One upright of a gate frame, beside the corner of a steel house. Heights are from the sill's underside, widths from the opening's edge, depths from the wall's outer face.
- Wall 75 deep. House corner at 204.
- Sill at heights 0 to 60 and lintel at 2405 to 2465 meet its opening side.
- A corner post, from 49 to 129, stands behind it at depth 75, from height 60 up.
- It carries a gate leaf of about 90 kg, centre of mass 0.6 m from the hinge line. Hinge line: 30 from the edge, 13 outside the wall. Hinges at heights 428 and 2050.
- A thin corner trim is screwed to its outer face at width 80, at 20 heights from 13 to 2388, every 125.
- An 8 mm earth lead runs up the opening side at depth 58 and must be held at height 180.
- Outdoors. 40 a year.

A closed section suits this best: it gives flat faces for hinges, trim and post, and resists the leaf's twist. It measures 120 x 75 x 3 and is 2465 mm long. Tube of that size is not stocked, so I fold two channels, 120 wide with legs of 37.5, from 3 mm S235 sheet and weld them leg to leg. Both seams are ground flush. The depth of 75 fills the wall, so the back lies on the post and can be welded there.

The leaf pulls at the upper hinge with 90 x 9.81 x 0.6 / 1.622 = 327 N. Even if only sill and lintel held the jamb, that would bend it with about 3 MPa.

The trim's 20 holes are tapped M4 straight into the 3 mm wall, which gives four threads. That is enough for a thin trim and needs no nuts inside a closed tube.

For the earth lead, two 6 mm holes, 10 mm apart, leave a bridge of 4 mm in the opening face. A cable tie passes round it. A second pair lies 180 mm below the top.

The model, in build123d:

```python
"""Corner jamb near. x = 0 is the middle of its width; the opening's edge lies at x = -60."""

from build123d import *

BOTH = NEAR, FAR = (-1, 1)


def about(size, middle=0):
    """The two ends of a size that is centred on middle."""
    return middle - size / 2, middle + size / 2


def row(count, pitch, middle=0):
    """Evenly spaced places, centred on middle."""
    return [middle + (k - (count - 1) / 2) * pitch for k in range(count)]


JAMB_SCREW = 4
HALF_W = 1350
WALL = 75
WALL_Z = 220
WALL_TOP = 2744
SILL_T = 2
PANEL_Z = WALL_Z + SILL_T
PANEL_MID = (PANEL_Z + WALL_TOP) / 2
CORNER_IN = 124
CORNER_SCREWS = {NEAR: row(21, 125, PANEL_MID)[:-1], FAR: row(3, 1000, PANEL_MID)}
JAMB_W = 120
FRAME_T = 3
FRAME_TOP = 2685
GATE_X = -42
GATE_W = 2376
HINGE_R = 13
SEAL_T = 3
SKIN_T = 2
SKIN_Y = HINGE_R - SEAL_T - SKIN_T  # outer face
LOCK_Z = 1455
LOCK_L = 43
LATCH_PLAY = 0.5
STRIKE_SLOT = about(10, LOCK_L - HINGE_R + SKIN_Y + 5 - LATCH_PLAY), about(150, LOCK_Z - WALL_Z - 25), 4
BOND_HOLE_Y = 58
BOND_TIE_Z = 400
BOND_TIE_HOLE = 6
BOND_TIE_PITCH = 10
X, Y, Z = Vector(1, 0, 0), Vector(0, 1, 0), Vector(0, 0, 1)
UP = (Align.CENTER, Align.CENTER, Align.MIN)
CUT = Mode.SUBTRACT


def boss(d, points, way, length, mode=Mode.ADD):
    """A cylinder from each point along way."""
    with Locations(*[Plane(p, z_dir=way).location for p in points]):
        Cylinder(d / 2, length, align=UP, mode=mode)


def drill(d, points, way, depth):
    boss(d, points, way, depth, CUT)


def prism(sketch, axis, span, mode=Mode.ADD):
    """Extrudes a sketch along X (drawn in y, z), Y (drawn in x, z) or Z (drawn in x, y)."""
    start, end = sorted(span)
    plane = Plane.YZ.offset(start) if axis is X else Plane.XZ.offset(-start) if axis is Y else Plane.XY.offset(start)
    extrude([plane * face for face in sketch.faces()], amount=end - start, dir=axis, mode=mode)


def rounded(u, v, radius):
    """A rectangle with round corners between two values on each axis."""
    with BuildSketch() as sketch:
        with Locations((sum(u) / 2, sum(v) / 2)):
            RectangleRounded(abs(u[1] - u[0]), abs(v[1] - v[0]), radius)
    return sketch.sketch


def hollow(u, v, wall):
    """A cold-formed hollow section."""
    with BuildSketch() as sketch:
        add(rounded(u, v, 2 * wall))
        add(rounded((u[0] + wall, u[1] - wall), (v[0] + wall, v[1] - wall), wall), mode=CUT)
    return sketch.sketch


end = NEAR
opening = end
screws = [(end * (GATE_X + (GATE_W + JAMB_W) / 2 - HALF_W + CORNER_IN), z - WALL_Z) for z in CORNER_SCREWS[end]]
strike = False

with BuildPart() as jamb:
    prism(hollow(about(JAMB_W), (0, WALL), FRAME_T), Z, (0, FRAME_TOP - WALL_Z))
    if screws:
        drill(JAMB_SCREW, [(x, 0, z) for x, z in screws], Y, FRAME_T)
    if strike:  # takes the lock's tongue
        prism(rounded(*STRIKE_SLOT), X, (0, opening * JAMB_W / 2), CUT)
    else:  # bridges for the earth lead's tie, near both ends; this jamb uses the lower one
        bridges = [(opening * JAMB_W / 2, y, z) for y in about(BOND_TIE_PITCH, BOND_HOLE_Y) for z in (BOND_TIE_Z - WALL_Z, FRAME_TOP - BOND_TIE_Z)]
        drill(BOND_TIE_HOLE, bridges, X * -opening, FRAME_T)

result = jamb.part
```
